Design the fixed half of a hand-held hose cutter: hose cradle, pivot frame and lower grip. Datum: pivot axis at mid-width, x to the tail, y up, tool latched, mm.

- Hose, 51 across, enters from below; centre (-66.5, -19.2).
- Blade, 1.4 thick, tip radius 96, sweeps up in mid-plane to 3.2 past the hose.
- Moving lever: neck 12 wide, bosses 15.5 across and 15.1 over their faces. Stop it 52° open at (4, -18), and 1.15° past latched at (33, 0.4).
- Pivot sleeve, 6.97, with a 10 hexagon head on the far side.
- Spring, 15.7 across, 12 wide, centre (59.5, -11.5); its 1.7 wire end points to the far side at (40.3, -9.1).
- Wire loop, hinged at (129.2, 23), 32.5 long and 22.8 wide inside, hooks under the tail.

Load: 600 N squeeze, 100 from the pivot. Outdoor use. 20,000 a year.

One piece must hold the hose, the pivot and the spring, and 20,000 a year pays for a die, so it is die cast in aluminium A380 and powder coated.

The cradle has a 25.5 mm radius and a rim 22 mm wide, which carries the hose on both sides of the cut. Behind it the hook thins to a 6 mm web. The blade's slot is 1.9 mm wide, too thin to core well, so it is sawn and runs out through the nose. A funnel there catches a blade that stands off centre.

The cheeks are faced 15.2 mm apart, leaving 0.1 mm for the bosses. A hexagonal pocket keeps the sleeve from turning. The window between the cheeks runs on as a channel that houses the spring, and a cored hole in the far wall takes its end. Both stops are cast into the window.

The tail's lower corner is rounded to let the loop pass. Bumps 0.8 mm high on the flanks make the loop spring outward by 0.4 mm a side.

CAD program (CadQuery, mm):

```python
"""Jaw handle."""

import cadquery as cq
from math import atan2, copysign, cos, degrees, hypot, radians, sin, sqrt, tan

PIVOT_BORE = 7
SHUT, OPEN = -1.15, 52  # the blade handle at its stops
BLADE_TILT = 4.5


def turned(x, y, angle):
    """A point turned about the origin."""
    c, s = cos(radians(angle)), sin(radians(angle))
    return x * c - y * s, x * s + y * c


def on_blade(along, across, turn=0):
    """A point given along and across the blade, with the blade handle opened by turn."""
    return turned(along, across, BLADE_TILT + turn)


WIDTH, DRAFT, CORE_DRAFT, CORE_R, ROOT_R, SAW_D = 22, 1.5, 2, 1.2, 0.8, 80
FLANK = WIDTH / 2
BACK_R, EDGE_R, HOLE_CHAMFER = 5, 1.5, 0.3
HOLLOWS, HOLLOW_PITCH, HOLLOW_LENGTH, HOLLOW_RAMP = 6, 16, 8.5, 2
HOLLOW_DEPTH, HOLLOW_R = 0.3, 6.3
BLADE_T = 1.4
BOSS_WIDTH = 15.1
CHIN, HEEL = -13.5, -1.5  # the neck's stop faces, across the blade
CRADLE_R = 25.5  # hose to 51 (2 inch) outside, PVC pipe to nominal 1-1/2 inch (48.3)
RIM_R, RIM_SLOPE, BLEND_R, WEB_R = 30, 10, 4.5, 2.8
WEB_WIDTH = 6
LOWER_BACK = [(-66, -7, 0), (-12, -18.6, 60), (48, -24.8, 150), (125, -9.7, 60), (144.9, -8.8, 0)]
JAW = [(-88, -21.5, 0), *LOWER_BACK, (145.7, 0.7, 2.5), (135, 1.4, 50), (53, -5.8, 150), (-46, 26.7, 30),
       (-104, 26.7, 27), (-107.5, -18, 10)]
LOWER_HOLLOW = 108  # along the back to the first finger hollow
TAIL_ROUND = [(135, -9.5, 0), (145.2, -8.8, 6.5), (146.5, 0, 0), (150, -12, 0)]  # eased for the loop to pass
NOSE = -92
MOUTH = [(NOSE, -30, 0), (NOSE, 29.5, CRADLE_R), (-29, -14.1, 30), (10, -30, 0)]
RECESS = [(-125, -40, 10), (-96.5, -40, 10), (-96.5, 30, RIM_R), (-34, -1.3, 5.5), (-48.5, 21, 4), (-15, 50, 10),
          (-125, 50, 10)]
BUMP, BUMP_R, BUMP_HEIGHT = (135.6, -2.2), 1.8, 0.8
WINDOW_WIDTH, THROAT_NOSE_WIDTH = 14.2, 5.5
OPEN_STOP = [(*on_blade(-20, CHIN, OPEN), 0), (*on_blade(-11.3, CHIN, OPEN), 1)]
SHUT_STOP = [(*on_blade(30.5, HEEL, SHUT), 0.5), (*on_blade(36, HEEL, SHUT), 0.5)]
WINDOW = [(-25, 35, 0), (-23, -24, 0), *OPEN_STOP, (29.8, -19.4, 1.5), *SHUT_STOP, (36.8, -19.8, 1.5), (55, -20.4, 50),
          (124.7, -6.5, 60), (141.5, -6, 1.5), (143, 35, 0)]  # runs on as the grip's channel
THROAT = [(-49, -30, 0), (-26.2, -30, 0), (-27.8, 17.8, 1.5), (-41, 22.2, 1.5), (-41.5, 6, 6), (-47.8, 4, 1.5)]
THROAT_NOSE = [(-56, -30, 0), (-35, -30, 0), (-36, 19.5, 1.5), (-44.2, 22.3, 1.5), (-44.8, 7, 4), (-54.7, 7, 1.5)]
FORK_WIDTH, FORK_SAW_D, FORK_SAW_PATH = BOSS_WIDTH + 0.1, 60, [(15, 45), (7, 21)]  # the cheeks' faced insides
HOOK_SLOT, HOOK_SAW_PATH = BLADE_T + 0.5, [(-150, -36), (-38, -24)]  # runs out through the nose
LEAD_IN = [(-10, 8, 1.8), (-30, 9.5, 7)]  # (y, length, width) of the funnel in the nose; its sides lean 7.4°, the blade's honed edge 12°
NUT_AF = 10
NUT_POCKET = 1.3
NUT_PLAY = 0.9
COIL_CENTRE = (59.5, -11.5)
COIL_R = 7
SHORT_LEG = 18
SHORT_SLANT = 14
PEG_HOLE = [a + b for a, b in zip(turned(-SHORT_LEG, COIL_R, SHORT_SLANT), COIL_CENTRE)]
PEG_HOLE_D = 3.2


def outline(corners, plane="XY", level=0, grow=0, close=True):
    """A polyline through (x, y, radius) corners, moved outward by grow."""
    points = [cq.Vector(x, y) for x, y, _ in corners]
    before, after = points[-1:] + points[:-1], points[1:] + points[:1]
    way = copysign(1, sum(a.cross(b).z for a, b in zip(points, after)))
    path = cq.Workplane(plane).workplane(offset=level)
    for i, (a, b, c) in enumerate(zip(before, points, after)):
        radius = corners[i][2]
        u, v = (b - a).normalized(), (c - b).normalized()
        turn, bend = u.cross(v).z, 1 + u.dot(v)
        corner = b + cq.Vector(u.y + v.y, -u.x - v.x) * (way * grow / bend)
        if radius:
            radius += way * copysign(1, turn) * grow
        setback = radius * abs(turn) / bend
        start = corner - u * setback
        path = path.lineTo(start.x, start.y) if i else path.moveTo(start.x, start.y)
        if radius:
            middle = corner + (v - u).normalized() * (radius * (sqrt(2 / bend) - 1))
            end = corner + v * setback
            path = path.threePointArc((middle.x, middle.y), (end.x, end.y))
    return path.close() if close else path.wire()


def slab(corners, bottom, top, angle, level=0):
    """An outline extruded with draft; it has its true size at level."""
    low, high = [outline(corners, level=z, grow=(level - z) * tan(radians(angle))).val() for z in (bottom, top)]
    faces = [cq.Face.makeFromWires(low), cq.Face.makeFromWires(high)]
    for a, b in zip(low.Edges(), high.Edges()):
        start, end = a.startPoint(), a.endPoint()
        if a.geomType() == "LINE":  # a flat wall
            wall = cq.Wire.makePolygon([start, end, b.endPoint(), b.startPoint()], close=True)
            faces.append(cq.Face.makeFromWires(wall))
        else:  # a conical corner
            hub = a.arcCenter()
            axis = (start - hub).cross(end - hub).normalized()
            profile = cq.Wire.makePolygon([hub, start, b.startPoint(), b.arcCenter()], close=True)
            wedge = cq.Solid.revolve(profile, [], degrees(a.Length() / a.radius()), hub, hub + axis)
            faces.append(cq.Workplane(obj=wedge).faces("%CONE").val())
    return cq.Workplane(obj=cq.Solid.makeSolid(cq.Shell.makeShell(faces)))


def core(corners, width, way):
    """A room that a slide forms; it widens along y the way that the slide leaves."""
    reach = 60
    low, high = [width / 2 + way * y * tan(radians(CORE_DRAFT)) for y in (-reach, reach)]
    wedge = (
        cq.Workplane("YZ").workplane(offset=-200)
        .polyline([(-reach, -low), (reach, -high), (reach, high), (-reach, low)]).close()
        .extrude(400)
    )
    return (
        outline(corners, level=-width).extrude(2 * width)
        .intersect(wedge)
        .faces(">Z or <Z").edges().fillet(CORE_R)
    )


def saw_cut(path, width, d=SAW_D):
    (x1, y1), (x2, y2) = path
    return (
        cq.Workplane("XY", origin=((x1 + x2) / 2, (y1 + y2) / 2, -width / 2))
        .slot2D(hypot(x2 - x1, y2 - y1) + d, d, degrees(atan2(y2 - y1, x2 - x1)))
        .extrude(width)
    )


def edges_at(part, *points):
    edges = part.edges().vals()
    spots = [cq.Vertex.makeVertex(*point) for point in points]
    return part.newObject([min(edges, key=lambda edge: edge.distance(spot)) for spot in spots])


def finger_hollows(back, first):
    """What the finger hollows take from one side of a grip's back."""
    end, ramp, lean = HOLLOW_LENGTH / 2, HOLLOW_LENGTH / 2 + HOLLOW_RAMP, tan(radians(DRAFT))
    sections = []
    for x, lift in (-ramp, 1), (-end, 0), (end, 0), (ramp, 1):
        floor, side = HOLLOW_DEPTH - lift, FLANK + 0.15 + lift / 2
        sections.append(outline([(floor - lean, -1, 0), (floor + side * lean, side, HOLLOW_R), (9, side, 0),
                                 (9, FLANK + 3, 0), (-3, FLANK + 3, 0), (-3, -1, 0)], "YZ", x).val())
    hollow = cq.Solid.makeLoft(sections, True)
    path = outline(back, close=False).val()
    spots = [(first + k * HOLLOW_PITCH) / path.Length() for k in range(HOLLOWS)]
    return cq.Workplane(obj=cq.Compound.makeCompound([
        hollow.moved(cq.Plane(path.positionAt(spot), path.tangentAt(spot), (0, 0, 1)).location) for spot in spots
    ]))


def jaw_body():
    """The outside of the jaw handle."""
    recess = slab(RECESS, WEB_WIDTH / 2, FLANK + 1, -RIM_SLOPE, FLANK).faces("<Z").edges().fillet(BLEND_R)

    # keys the sleeve nut and leads it into the bore
    pocket = (
        cq.Workplane("XY", origin=(0, 0, -FLANK))
        .polygon(6, (NUT_AF + NUT_PLAY) / cos(radians(30)))
        .extrude(NUT_POCKET, taper=5)
        .faces(">Z").edges().fillet(0.5)
    )
    lead = cq.Solid.makeCone(PIVOT_BORE / 2 + 0.6, PIVOT_BORE / 2 - 0.2, 0.8,
                             cq.Vector(0, 0, NUT_POCKET - FLANK - 0.4))
    pocket = pocket.union(cq.Workplane(obj=lead))

    body = slab(JAW, -3, FLANK, DRAFT)
    body = edges_at(body, (80, -17, FLANK)).fillet(BACK_R)  # back of the grip
    body = body.cut(slab(MOUTH, -4, FLANK + 1, -DRAFT)).cut(recess)
    body = edges_at(body, (-65, 26, WEB_WIDTH / 2)).fillet(WEB_R).clean()  # crest of the hook
    body = edges_at(body, (0, 12, FLANK), (-40, -6, FLANK), (-91, -21, 3)).fillet(EDGE_R)  # cheek, cradle and nose
    body = body.cut(slab(TAIL_ROUND, -4, FLANK + 1, -DRAFT))
    body = body.cut(finger_hollows(LOWER_BACK, LOWER_HOLLOW))
    # the loop springs over it
    body = body.union(cq.Workplane("XY", origin=(*BUMP, FLANK + BUMP_HEIGHT - BUMP_R)).sphere(BUMP_R))
    body = body.cut(cq.Workplane("XY").box(400, 400, 20).translate((0, 0, -10)))
    body = body.mirror("XY", union=True)

    # cored for the spring's end
    peg_hole = (
        cq.Workplane("XY", origin=(*PEG_HOLE, -FLANK))
        .circle(PEG_HOLE_D / 2)
        .extrude(FLANK / 2, taper=4)
    )
    return body.cut(pocket).cut(peg_hole)


def lead_in():
    """Leads a blade that stands off centre into the slot."""
    sections = []
    for y, length, width in LEAD_IN:
        x, z = length / 2, width / 2
        sections.append(outline([(NOSE - x, -z, ROOT_R), (NOSE + x, -z, ROOT_R), (NOSE + x, z, ROOT_R),
                                 (NOSE - x, z, ROOT_R)], "XZ", -y).val())
    return cq.Workplane(obj=cq.Solid.makeLoft(sections, True))


result = (
    jaw_body()
    # window and channel, drawn upward; the throat behind the cradle and the funnel, drawn downward
    .cut(core(WINDOW, WINDOW_WIDTH, 1))
    .cut(lead_in())
    .cut(core(THROAT, WINDOW_WIDTH, -1))
    .cut(core(THROAT_NOSE, THROAT_NOSE_WIDTH, -1))
    .cut(saw_cut(HOOK_SAW_PATH, HOOK_SLOT))
    .cut(saw_cut(FORK_SAW_PATH, FORK_WIDTH, FORK_SAW_D))
    .copyWorkplane(cq.Workplane("XY", origin=(0, 0, FLANK)))
    .cskHole(PIVOT_BORE, PIVOT_BORE + 2 * HOLE_CHAMFER, 90)
)
```
